We need the board that a loaf bears on in a hand bread slicer. It sets the slice thickness by standing back from the knife. Datum: the sliding frame's lower left corner; x along travel, y up, z out of the handle side. The frame is 18 mm thick, its loaf face at z = −18, and at zero the two loaf faces are flush.

The board moves up to 15.3 mm toward +z and 18.2 mm toward +x, between a rail at y = 26 and an arm at y = 217. The knife's edge runs (95,26) (485.7,195.9) (508,216), and slices pass between it and this board.

On the handle face sit a bracket, with 4 mm screws at x = 528 and 554, y = 53 and 190, and a bearing, with screws at (235.5,40.5) and (261.5,40.5). All enter 12 mm. Crank webs turn about x = 541 at y = 26.5 to 31.5 and 211.5 to 216.5, reaching 4.5 mm left of that axis.

Loaf pressure is 30 N. Kitchen air, damp wiping; 1,000 a year.

Oak, 18 mm thick, makes the board flush with the frame on both faces at zero. The grain runs along the travel, and one router set-up cuts everything.

The height is 189 mm, which leaves 1 mm to the rail and 1 mm to the arm. The edge facing the knife runs parallel to it, about 4 mm away on the long run, but only 1.3 to 1.5 mm away beside the steeper last 30 mm at the top. That is the gap at zero; it widens as the board moves toward +x. There I leave a lip 3 mm thick at the loaf face. From the lip a bevel about 21 mm wide falls away to the handle side, so the slice has a widening way out and the wood has no feather edge. The lower left tip is cut blunt at x = 123 for the same reason; otherwise it would run out to a sliver.

Two corner notches start at x = 530 and are 9.5 mm high. They clear the crank webs by 5 mm or more, and their inside corners have a 3.5 mm radius for the cutter. The six pilot holes are 2.8 mm wide and 13 mm deep, so 5 mm of wood remains on the loaf side.

The model, in CadQuery:

```python
"""Gauge board."""

import cadquery as cq

LENGTH, HEIGHT = 600, 240
THICK = 18
RAIL_TOP, ARM_UNDER = 26, 217
WOOD_GAP = 1  # above and below the gauge board, which stays between rail and arm at every setting
GAUGE_FOOT = [(100, 24), (480, 189, 70), (518, 223)]
GAUGE_CREST = [(109, 5), (504, 176, 45), (531, 224)]
GAUGE_WASTE = [(LENGTH, HEIGHT), (0, HEIGHT)]
GAUGE_LIP = 3
GAUGE_END, NOTCH_X, NOTCH_H = 596, 530, 9.5
GAUGE_TIP = [(123, RAIL_TOP + WOOD_GAP, 0), (128, 34, 15), (150, 47, 0)]
NOTCH_R = 3.5  # round inside corners
SHAFT_X = 541
IDLER_X = 248.5
PLATE_T = 4
SCREW_L = 16
PILOT = 2.8
EAR_X = 13
EAR_Y = 68.5
BEARING_Y = 40.5
GAUGE_Y = (RAIL_TOP + WOOD_GAP, ARM_UNDER - WOOD_GAP)
GAUGE_MID = sum(GAUGE_Y) / 2
GAUGE_FOOT_Z = GAUGE_LIP - THICK
BRACKET_HOLES = [(SHAFT_X + x, GAUGE_MID + y) for y in (-EAR_Y, EAR_Y) for x in (-EAR_X, EAR_X)]
BEARING_HOLES = [(IDLER_X + x, BEARING_Y) for x in (-EAR_X, EAR_X)]
GAUGE_PILOTS = BRACKET_HOLES + BEARING_HOLES
PILOT_DEPTH = SCREW_L - PLATE_T + 1


def outline(corners):
    """A sketch through corners (x, y) or (x, y, radius)."""
    points = [c[:2] for c in corners]
    sketch = cq.Sketch().polygon(points + points[:1])
    for corner in corners:
        if len(corner) > 2 and corner[2]:
            nearest = cq.selectors.NearestToPointSelector((corner[0], corner[1], 0))
            sketch = sketch.reset().vertices(nearest).fillet(corner[2])
    return sketch.reset()


def throat(foot, crest, foot_z, waste):
    """What the throat takes from a board: the bevel, and the cut right through below it."""
    low = outline(foot + waste)
    bevel = (
        cq.Workplane("XY")
        .placeSketch(low.moved(cq.Location(cq.Vector(0, 0, foot_z))), outline(crest + waste))
        .loft(ruled=True)
    )
    below = cq.Workplane("XY", origin=(0, 0, foot_z)).placeSketch(low).extrude(-THICK)
    return bevel.union(below)


def gauge_outline():
    low, high = GAUGE_Y
    notches = [(NOTCH_X, high), (NOTCH_X, high - NOTCH_H, NOTCH_R), (GAUGE_END, high - NOTCH_H, 2),
               (GAUGE_END, low + NOTCH_H, 2), (NOTCH_X, low + NOTCH_H, NOTCH_R), (NOTCH_X, low)]
    return outline([*GAUGE_TIP, (GAUGE_TIP[-1][0], high), *notches][::-1])


board = (
    cq.Workplane("XY")
    .placeSketch(gauge_outline())
    .extrude(-THICK)
    .cut(throat(GAUGE_FOOT, GAUGE_CREST, GAUGE_FOOT_Z, GAUGE_WASTE))
)
pilots = cq.Workplane("XY").pushPoints(GAUGE_PILOTS).circle(PILOT / 2).extrude(-PILOT_DEPTH)

result = board.cut(pilots)
```
